When a relay's coil is energised, this piece is drawn onto the pole and pushes a card that works the contacts. Its datum is the yoke's top outer edge, on which it rocks by 5°: the 6.5 mm pole is centred 6.4 mm inward with its face 0.05 mm below the edge, and a plastic stop meets the top 9.6 mm inward. Two horns, 1.2 mm wide, high and deep, rise at the edge 5.6 mm apart; a spring hook 2.6 mm wide presses down and inward 1.3 mm below the edge on the outer side, with 0.2 to 0.5 N. The card lies 6.8 mm below the edge, needs 0.59 mm of travel and pushes back with 1.1 N. Its toe reaches under the piece's end 8.25 mm below the edge, between cheeks 6.1 mm apart, and hangs on that end when the relay is upside down. The cover leaves 9.9 mm of width and 11.4 mm inward, the pocket outside the edge 8.2 mm of width. It must not stick when the current stops, over 10 million strokes; 2,000,000 a year.

Flux and motion both turn a corner here, so the armature is an angle of 1.2 mm DC01, stamped, annealed and nickel plated. The pole and the stop set the stroke; the bend sets where the card's travel starts and ends, and is coined.

The plate is 9 mm wide, which covers the pole. Turning 5° gives 0.56 mm at the pole and 6.8 x sin 5° = 0.59 mm at the card. The strip is bent through 87°, so the hanging arm leans 2° toward the yoke when open and 3° away when closed. The arm is 4.8 mm wide and ends 8.1 mm below the edge, past the line where the card bears and 0.15 mm short of its toe.

A 5.4 mm neck fits between the horns with 0.1 mm a side. The 7 mm knee behind it overlaps each horn by 0.7 mm and takes the thrust. A 3 mm window lets the spring's hook through to its sill.

A pip 0.05 mm high keeps the rest of the iron off the pole, so that it lets go. The 10 µm of nickel are magnetic too and add no gap; they keep rust away.

The model, in FreeCAD:

```python
"""Armature, drawn upside down: the yoke's edge lies along y = 0, z = IRON, inward is -y, and the hanging arm points up."""

import FreeCAD as App
import Part
from FreeCAD import Vector
from math import cos, radians, sin

IRON, BEND_R, IRON_CORNER = 1.2, 1, 0.6
COIL_X, HINGE_X, HINGE_Z, STROKE = -8.2, -1.8, 21.5, 5  # the armature rocks on the yoke's outer edge, 0.56 at the pole
ARMATURE_W, ARMATURE_L, CLIP, NOTCH_L, KNEE_W, WINDOW_W, WINDOW_BACK = 9, 10.4, 2.2, 1.55, 7, 3, 0.3
PIP_D, PIP_H = 1.2, 0.05  # keeps a residual gap at the pole, so that the armature does not stick
NECK_W, ARM_W, ARM_END, SILL_Z, TUCK = 5.4, 4.8, 13.4, 20.2, 2  # at rest the hanging arm leans to the yoke
CORNER_R = 0.3
PIP_Y = COIL_X - HINGE_X  # the armature's bend starts on the yoke's edge, where its ears bear on the horns
KNEE_Z = HINGE_Z - BEND_R * cos(radians(STROKE))
ARM_Z = KNEE_Z - (BEND_R + IRON) * sin(radians(TUCK))  # where the hanging arm starts
BEND_ANGLE = 90 - STROKE + TUCK


def both_sides(half):
    """An outline from its right half, listed from the bottom up."""
    return half + [(-x, y) for x, y in reversed(half)]


def face(points):
    return Part.Face(Part.makePolygon(points + points[:1]))


def plate(half):
    return face([Vector(x, y, 0) for x, y in both_sides(half)]).extrude(Vector(0, 0, IRON))


def upright_edges(shape):
    return [e for e in shape.Edges if e.BoundBox.ZLength > IRON / 2]


def folded(flat_leg, bent_leg, width):
    """A strip with one bend, which starts at y = 0."""
    axis = Vector(0, 0, BEND_R + IRON)
    section = face([
        Vector(-width / 2, 0, 0),
        Vector(-width / 2, 0, IRON),
        Vector(width / 2, 0, IRON),
        Vector(width / 2, 0, 0),
    ])
    bend = section.revolve(axis, Vector(1, 0, 0), BEND_ANGLE)
    return flat_leg.fuse(bend).fuse(bent_leg.rotated(axis, Vector(1, 0, 0), BEND_ANGLE)).removeSplitter()


neck = Part.makeBox(NECK_W, NOTCH_L, IRON, Vector(-NECK_W / 2, -NOTCH_L, 0))
flat = plate([(ARMATURE_W / 2 - CLIP, -ARMATURE_L), (ARMATURE_W / 2, CLIP - ARMATURE_L), (ARMATURE_W / 2, -NOTCH_L)])
flat = flat.makeFillet(CORNER_R, upright_edges(flat)).fuse(neck)

arm = plate([(KNEE_W / 2, 0), (KNEE_W / 2, IRON / 2), (ARM_W / 2, 1.5 * IRON), (ARM_W / 2, ARM_Z - ARM_END)])
arm = arm.makeFillet(IRON_CORNER, [e for e in upright_edges(arm) if e.CenterOfMass.y > IRON / 4])

# the hinge spring hooks over the window's sill
window = folded(
    plate([(WINDOW_W / 2, -WINDOW_BACK), (WINDOW_W / 2, 0)]),
    plate([(WINDOW_W / 2, 0), (WINDOW_W / 2, ARM_Z - SILL_Z)]),
    WINDOW_W,
)

pip = Part.makeCylinder(PIP_D / 2, PIP_H, Vector(0, PIP_Y, 0))

result = folded(flat, arm, KNEE_W).cut(window).fuse(pip.translated(Vector(0, 0, IRON))).cut(pip).removeSplitter()
Part.show(result)
```
